This is the body of a 1U rack enclosure for fibre splices, 4,000 a year for dry rooms; sizes run from the middle (x), rear face (y) and underside (z), which must stay flat. The lids rest at z 42.09 with skirts 427.58 apart inside, on M3 screws at z 31 and y 30, 139 and 167 each side; the front panel bears at y 198.79 on M3 screws at x ±60 and ±180, z 8.5; each rack ear takes M4 screws at y 188.8, z 10.65 and 32.65, and y 180.8, z 21.65. Cables of 6 to 12 mm enter through grommets with 22 mm necks at x -158, -105, 105 and 165, z 17, and pull 100 N on posts at y 51.5, each with one M4 screw in line and one 9 mm further out; M3 studs stand at (±30, 76.5) and (±142, 94), an M4 earth stud at (-131, 28), and pigtails are tied at (±60, 132).

Everything hangs on this piece, so I fold it from one sheet of DC01, 1.21 mm thick: turret punched, brushed at the rims, folded and powder coated. No large die is needed at 4,000 a year.

The sides stand 0.4 mm inside the skirts, which leaves room for the coats. They end in 8 mm flanges that carry the lids, with a gap from y 20 to 70 for the punch that folds the rear wall. That wall is 430 mm wide, so it covers the skirts' ends.

The M3 screw holes are drawn into collars with 2.4 mm of thread, twice the sheet. The ears' holes are 5.4 mm, for M4 clinch nuts.

Behind each entry a bridge 5 mm wide is formed up from the floor, and a cable tie passes under it. The post stands on a pad raised 3.5 mm, so its 3.1 mm screw heads stay above the underside. Two more bridges hold the pigtails. A 13.5 mm front lip takes the panel's screws.

The model, in FreeCAD:

```python
"""Pan."""

import FreeCAD as App
import Part
from FreeCAD import Vector

WIDTH, DEPTH, HEIGHT = 430, 200, 43.3   # with its coats, under the 43.65 of EIA-310
SHEET = 1.21                            # 18 gauge; the inside radius of a bend is one thickness
BEND = 2 * SHEET                        # outside radius
EDGE_BREAK = 0.3                        # the cut rims of pan, cover and strip are brushed on both sides, in the flat
REAR_FLANGE, FRONT_STRIP, SEAM = 9, 40, 0.6
COAT_ROOM = 0.4                         # between coated faces that pass each other
SIDE_FLANGE, PAN_LIP = 8, 13.5
STRIP_SKIRT = 14
SIDE_X = WIDTH / 2 - SHEET - COAT_ROOM
SIDE_TOP = HEIGHT - SHEET
PAN_DEPTH = DEPTH - SHEET
COVER_FROM = REAR_FLANGE + SEAM
STRIP_FROM = DEPTH - FRONT_STRIP
GAP_FROM, GAP_TO = 20, 70               # in the side flanges, for the punch that folds the rear wall
COLLAR_H = 1.2
CLINCH_HOLE = 5.4
CLEAR = {3: 3.4, 4: 4.5}                # thread: clearance hole
SKIRT_SCREW_Z = 31
COVER_SCREWS = [(y, SKIRT_SCREW_Z) for y in (30, 139)]
STRIP_SCREWS = [(STRIP_FROM + STRIP_SKIRT / 2, SKIRT_SCREW_Z)]
LIP_SCREWS = [(x, 8.5) for x in (-180, -60, 60, 180)]
ENTRY_X, ENTRY_Z = (-158, -105, 105, 165), 17
ENTRY_D = 22
BRIDGE_Y, BRIDGE_L, BRIDGE_W, BRIDGE_H = 23, 28, 5, 5      # for a cable of 6 to 12
PIGTAIL_TIES = [(x, 132) for x in (-60, 60)]
POST_PITCH = 9
POST_Y, PAD_L, PAD_W, PAD_H, PAD_R = 51.5, 19, 9, 3.5, 3
POSTS = [(x + (POST_PITCH if x > 0 else -POST_PITCH) / 2, POST_Y) for x in ENTRY_X]      # the inner hole lies in line with the cable
POST_SCREWS = [(x + s * POST_PITCH / 2, y) for x, y in POSTS for s in (-1, 1)]
EARTH = (-131, 28)
EAR_SHEET = 1.9
EAR_HOLES = [(-15, -11), (-15, 11), (-23, 0)]              # in the leg, from the front face and the middle
EAR_Y = DEPTH + 2 * EAR_SHEET           # its front face
EAR_SCREWS = [(EAR_Y + y, HEIGHT / 2 + z) for y, z in EAR_HOLES]
TRAY_Y = 76.5
STUD_X = 30
TRAY_STUDS = [(x, TRAY_Y) for x in (-STUD_X, STUD_X)]
SPOOLS = [(x, 94) for x in (-142, 142)]

X, Y, Z = Vector(1, 0, 0), Vector(0, 1, 0), Vector(0, 0, 1)


def folded(plane, start, end, *corners):
    """Bent sheet: its middle line runs through the corners on a plane, from start to end along the normal."""
    level, normal = plane
    points = [level * a + Z * b + normal * start for a, b in corners]
    reach = 1.5 * SHEET                 # from a corner to the ends of its bend
    edges = []
    # up one side of the sheet and back along the other
    for path in (points, points[::-1]):
        ways = [(b - a).normalize() for a, b in zip(path, path[1:])]
        sides = [way.cross(normal) * (SHEET / 2) for way in ways]
        here = path[0] + sides[0]
        for i, corner in enumerate(path[1:-1]):
            a = corner - ways[i] * reach + sides[i]
            b = corner + ways[i + 1] * reach + sides[i + 1]
            centre = corner + (ways[i + 1] - ways[i]) * reach
            middle = centre + (corner - centre).normalize() * (a - centre).Length
            edges.append(Part.LineSegment(here, a).toShape())
            edges.append(Part.Arc(a, middle, b).toShape())
            here = b
        last = path[-1] + sides[-1]
        edges.append(Part.LineSegment(here, last).toShape())
        edges.append(Part.LineSegment(last, path[-1] - sides[-1]).toShape())
    return Part.Face(Part.Wire(edges)).extrude(normal * (end - start))


ACROSS = (X, Y)                         # sections across the case, along +y
LENGTHWISE = (Y, X)                     # sections from rear to front, along +x
MID = SHEET / 2
TOP = HEIGHT - MID


def rim_edges(sheet):
    """Where the cut rim of a folded blank, one thickness wide, meets its two sides."""
    rim = [
        face for face in sheet.Faces
        if isinstance(face.Surface, Part.Plane) and face.Area < SHEET * face.OuterWire.Length / 2
    ]
    return [edge for face in rim for edge in face.Edges if abs(edge.Length - SHEET) > 0.01]


def brushed(sheet):
    """A section of a blank with the edges of its rim broken."""
    return sheet.makeChamfer(EDGE_BREAK, rim_edges(sheet))


def on_sides(places, diameter, depth):
    """Pegs at places (y, z) on both sides of the case, each going inward."""
    return [
        Part.makeCylinder(diameter / 2, depth, Vector(s * SIDE_X, y, z), Vector(-s, 0, 0))
        for y, z in places for s in (-1, 1)
    ]


def on_front(places, diameter, depth):
    """Pegs at places (x, z) on the front lip, each going inward."""
    return [Part.makeCylinder(diameter / 2, depth, Vector(x, PAN_DEPTH, z), Vector(0, -1, 0)) for x, z in places]


def through_floor(places, diameter):
    """Pegs at places (x, y), going up from the underside of the floor."""
    return [Part.makeCylinder(diameter / 2, HEIGHT, Vector(x, y, 0)) for x, y in places]


x, z, y = SIDE_X - MID, SIDE_TOP - MID, PAN_DEPTH - MID
flange, flat = SIDE_X - SIDE_FLANGE, SIDE_X - BEND

# floor and sides, with their flanges
pan = brushed(folded(ACROSS, BEND, PAN_DEPTH - BEND, (-x, SIDE_TOP - BEND), (-x, MID), (x, MID), (x, SIDE_TOP - BEND)))
for start, end in ((COVER_FROM, GAP_FROM), (GAP_TO, PAN_DEPTH - BEND)):
    section = brushed(folded(ACROSS, start, end, (-flange, z), (-x, z), (-x, MID), (x, MID), (x, z), (flange, z)))
    pan = pan.fuse(section).removeSplitter()

# front lip and rear wall; above its bend the wall has the case's full width
floor = folded(LENGTHWISE, -flat, flat, (MID, BEND + SHEET), (MID, MID), (y, MID), (y, BEND + SHEET))
pan = pan.fuse(floor).removeSplitter()
lip = Part.makeBox(2 * flat, SHEET, PAN_LIP - BEND, Vector(-flat, PAN_DEPTH - SHEET, BEND))
pan = pan.fuse(brushed(lip)).removeSplitter()
wall = folded(LENGTHWISE, -WIDTH / 2, WIDTH / 2, (REAR_FLANGE, TOP), (MID, TOP), (MID, BEND))
pan = pan.fuse(brushed(wall)).removeSplitter()
pan = pan.cut([Part.makeCylinder(ENTRY_D / 2, SHEET, Vector(x, 0, ENTRY_Z), Y) for x in ENTRY_X])

# tapped collars, and holes for the ears' clinch nuts
pan = pan.fuse(
    on_sides(COVER_SCREWS + STRIP_SCREWS, 3 + SHEET, SHEET + COLLAR_H)
    + on_front(LIP_SCREWS, 3 + SHEET, SHEET + COLLAR_H)
).removeSplitter()
pan = pan.cut(
    on_sides(COVER_SCREWS + STRIP_SCREWS, 3, SHEET + COLLAR_H)
    + on_front(LIP_SCREWS, 3, SHEET + COLLAR_H)
    + on_sides(EAR_SCREWS, CLINCH_HOLE, SHEET)
)

# a tie bridge and a raised pad for the clamp post behind each entry, and bridges for the pigtails
bridges = [(LENGTHWISE, Vector(x, BRIDGE_Y, 0)) for x in ENTRY_X]
bridges += [(ACROSS, Vector(x, y, 0)) for x, y in PIGTAIL_TIES]
foot, crown = BRIDGE_L / 2, BRIDGE_L / 2 - BRIDGE_H
forms = []
for (level, normal), origin in bridges:
    outline = [(-foot, 0), (foot, 0), (crown, BRIDGE_H), (-crown, BRIDGE_H), (-foot, 0)]
    corner = origin - normal * (BRIDGE_W / 2)
    profile = Part.makePolygon([corner + level * a + Z * b for a, b in outline])
    forms.append(Part.Face(profile).extrude(normal * BRIDGE_W))

# the pad slopes at 45 degrees, above a straight foot as deep as the floor
length, width = PAD_L + 2 * PAD_H, PAD_W + 2 * PAD_H
pad = Part.makeBox(length, width, PAD_H + SHEET, Vector(-length / 2, -width / 2, -SHEET))
pad = pad.makeFillet(PAD_R + PAD_H, [edge for edge in pad.Edges if edge.BoundBox.ZLength > SHEET])
pad = pad.makeChamfer(PAD_H, max(pad.Faces, key=lambda face: face.CenterOfMass.z).Edges)
forms += [pad.translated(Vector(px, py, 0)) for px, py in POSTS]

pan = pan.fuse([form.translated(Vector(0, 0, SHEET)) for form in forms]).removeSplitter()
pan = pan.cut(forms)
pan = pan.cut(through_floor(POST_SCREWS, CLEAR[4]))

# holes for clinch studs
pan = pan.cut(through_floor(TRAY_STUDS + SPOOLS, 3) + through_floor([EARTH], 4))

result = pan.removeSplitter()
Part.show(result)
```
